This beam is the left side of a drone's welded frame. It joins the front and rear arm hinges and carries hopper and battery. Datum: middle of its axis; y rearward, z up, square to the axis.

- Ends meet flat hinge faces that cross the axis at y = ±271.8. Both lean 17.9° from square, tops rearward, and splay 1.3° in plan, so the outboard side is longer.
- Top, on the centreline: M5 load-cell bolts at y = -110, -96, -20, -6; a driver and M5 screw head must pass upward at y = -158 and 42.
- Inboard: battery rail, M5 at y = 128 and 172, z = ±16.
- Outboard: arm clip, M5 at (60.6, 15.7) and (53.9, -15.7); lashing ring, M5 at y = -86 and -58, z = 16; amplifier, tapping screws at (±17, -14), lead at (0, 0).
- Bending: 330 N m at the ends, 450 N m near the middle.
- 7 mm power leads run along it, out of sight.
- Washed daily; 400 a year.

The leads want a hollow member and the bending wants depth, so I take 40 x 60 mm box tube with a 2 mm wall, on edge, in 6061-T6, which welds to the hinges.

- Its section modulus is 6,290 mm³: 330 N m gives 52 MPa at the welds, where the heat softens the metal.
- Where the driver's 9.5 mm holes cross top and bottom, about 5,220 mm³ remain, and 450 N m gives 86 MPa.

The tube is sawn with a compound mitre at each end, so it lies flat on both hinge faces, and drilled in a jig.

A bolt pulled tight across a 2 mm wall would crush the tube. Each M5 hole is therefore 5.5 mm in one wall and 8.2 mm in the other, which lets a spacer slide in and stand on the far wall. Two 9.5 mm holes pass the hopper's screws and driver. The amplifier's 3.3 mm screw holes and 7 mm lead hole go through the outer wall only.

CAD program (build123d, mm):

```python
"""Left beam. Its x runs rearward along the beam, which is the brief's y; its y points inboard, and z is as in the brief."""

import math
from collections import namedtuple
from build123d import *

def sin(a): return math.sin(math.radians(a))


def cos(a): return math.cos(math.radians(a))


def tan(a): return math.tan(math.radians(a))


def polar(r, a): return r * cos(a), r * sin(a)


SIDES = (1, -1)
UP, DOWN = (0, 0, 1), (0, 0, -1)
Bore = namedtuple("Bore", "at along d depth how", defaults=("drill",))  # how: drill, tap, ream, or sink for the 45 degree lead-in of a bore
FRAME_CENTRE, FRAME_PITCH = (0, -8, 600), 12
NODE_X, NODE_Y = 180, 297
BEAM_H = 60
SIDE_BEAM_W, SIDE_BEAM_WALL = 40, 2
CROSS_BEAM_W, CROSS_BEAM_WALL = 30, 3
ACCESS_D = 9.5
BEAM_FACE = NODE_X + SIDE_BEAM_W / 2
SPACER_D = 8
FRAME = Location(FRAME_CENTRE, (FRAME_PITCH, 0, 0))
ARM_SWEEP, ARM_RISE, HINGE_ROLL = 37, 4.5, 4
ROOT_L = 95
ROOT_FACES = ((126, 24, 28), (216, 26, 22))  # for side and cross beam: direction, distance from the node, window
CLIP_Y = 48
CLIP_BOLT_Z = 16
CELL_AT = ((-128, -1), (12, 1))  # middle of each load cell along the beam, and the way that its loaded end points
CELL_LOAD = 30
CELL_BOLTS = (-32, -18)
AMP_Y = 0
TIE_Y = -72
AMP_SCREWS, TIE_SCREWS = [(-17, -14), (17, -14)], [(-14, 16), (14, 16)]
RAIL_BOLTS = [(128, -CLIP_BOLT_Z), (128, CLIP_BOLT_Z), (172, -CLIP_BOLT_Z), (172, CLIP_BOLT_Z)]  # on the side beam


def spot(place, *p): return (place * Pos(*p)).position


def heading(place, *v): return spot(place, *v) - place.position


def arm_axes(sx, sy):
    """The middle of an arm's joint face, the arm's direction, and the direction up from it."""
    out = Vector(sx * cos(ARM_SWEEP) * cos(ARM_RISE), sy * sin(ARM_SWEEP) * cos(ARM_RISE), -sy * sin(ARM_RISE))
    return spot(FRAME, sx * NODE_X, sy * NODE_Y, 0) + out * ROOT_L, out, (Vector(UP) - out * out.Z).normalized()


def hinge_at(sx, sy):
    """One set of hinge pieces serves all corners; at two of them it lies upside down."""
    face, out, up = arm_axes(sx, sy)
    return Plane(face, out, up * (-sx * sy)).location * Rot(-sx * HINGE_ROLL, 0, 0)


def flank_at(sx, y): return FRAME * Plane((sx * BEAM_FACE, y, 0), (0, sx, 0), (sx, 0, 0)).location


def plane_in(place, origin, normal):
    """A plane of the product, in the coordinates of a piece."""
    return Plane(spot(place.inverse(), *origin), z_dir=heading(place.inverse(), *normal))


CLIP_Z = FRAME_CENTRE[2] + (CLIP_Y - FRAME_CENTRE[1]) * tan(FRAME_PITCH)


def bores(holes):
    """Cuts holes into the piece that is being built."""
    for h in holes:
        r, mouth = h.d / 2, Plane(h.at, z_dir=h.along)
        add(Solid.make_cone(r + h.depth, r, h.depth, mouth) if h.how == "sink" else Solid.make_cylinder(r, h.depth, mouth), mode=Mode.SUBTRACT)


def down(points, z, d, depth, how="drill"): return [Bore((x, y, z), DOWN, d, depth, how) for x, y in points]


def upward(points, z, d, depth, how="drill"): return [Bore((x, y, z), UP, d, depth, how) for x, y in points]


def moved(place, holes): return [h._replace(at=tuple(spot(place, *h.at)), along=tuple(heading(place, *h.along))) for h in holes]


def root_face(k):
    """The face of a hinge root that a beam is welded to, in the hinge's coordinates."""
    angle, distance, _ = ROOT_FACES[k]
    x, y = polar(distance, angle)
    return Plane((x - ROOT_L, y, 0), (*polar(1, angle + 90), 0), (*polar(1, angle), 0))


def beam_at(k, s):
    """A side beam (k = 0) or a cross beam (k = 1); its own x runs along it."""
    return FRAME * (Pos(0, s * NODE_Y, 0) * Rot(0, 0, 90 - s * 90) if k else Pos(s * NODE_X, 0, 0) * Rot(0, 0, 90))


def beam_ends(k, s):
    """The planes of the two saw cuts, each facing into the beam."""
    ends = [hinge_at(*c) * root_face(k).location for c in ([(-s, s), (s, s)] if k else [(s, -1), (s, 1)])]
    return [plane_in(beam_at(k, s), end.position, heading(end, *UP)) for end in ends]


def beam_tube(k): return (CROSS_BEAM_W, CROSS_BEAM_WALL) if k else (SIDE_BEAM_W, SIDE_BEAM_WALL)


def beam_section(k):
    width, wall = beam_tube(k)
    with BuildSketch() as section:
        RectangleRounded(width, BEAM_H, wall + 0.5)
        RectangleRounded(width - 2 * wall, BEAM_H - 2 * wall, 0.5, mode=Mode.SUBTRACT)
    return section.sketch


def beam_bolts(s):
    """Bolt holes of rail, clip, lashing ring and load cells in a side beam, each from the wall that its spacer passes."""
    rail = [Bore((y, -s * SIDE_BEAM_W / 2, z), (0, s, 0), 5.5, SIDE_BEAM_W) for y, z in RAIL_BOLTS]
    ring_bolts = moved(beam_at(0, s).inverse() * flank_at(s, TIE_Y), upward(TIE_SCREWS, -SIDE_BEAM_W, 5.5, SIDE_BEAM_W))
    clip = moved(beam_at(0, s).inverse(), [Bore((s * (BEAM_FACE - SIDE_BEAM_W), CLIP_Y, CLIP_Z + j * CLIP_BOLT_Z), (s, 0, 0), 5.5, SIDE_BEAM_W) for j in SIDES])
    return rail + clip + ring_bolts, upward([(y + way * x, 0) for y, way in CELL_AT for x in CELL_BOLTS], -BEAM_H / 2, 5.5, BEAM_H)


def side_beam_holes(s):
    """With those for the amplifier, and the ways to the hopper's screws."""
    here, bolts = beam_at(0, s).inverse(), sum(beam_bolts(s), [])
    amplifier = moved(here * flank_at(s, AMP_Y), down(AMP_SCREWS, 0, 3.3, 4) + down([(0, 0)], 0, 7, 4))
    return bolts + [h._replace(d=SPACER_D + 0.2, depth=6) for h in bolts] + amplifier + upward([(y + way * CELL_LOAD, 0) for y, way in CELL_AT], -BEAM_H / 2, ACCESS_D, BEAM_H)


k = 0
s = 1
holes = side_beam_holes(1)

with BuildPart() as part:
    extrude(Plane.YZ * beam_section(k), NODE_Y, both=True)
    for end in beam_ends(k, s):
        split(bisect_by=end, keep=Keep.TOP)
    bores(holes)

result = part.part
```
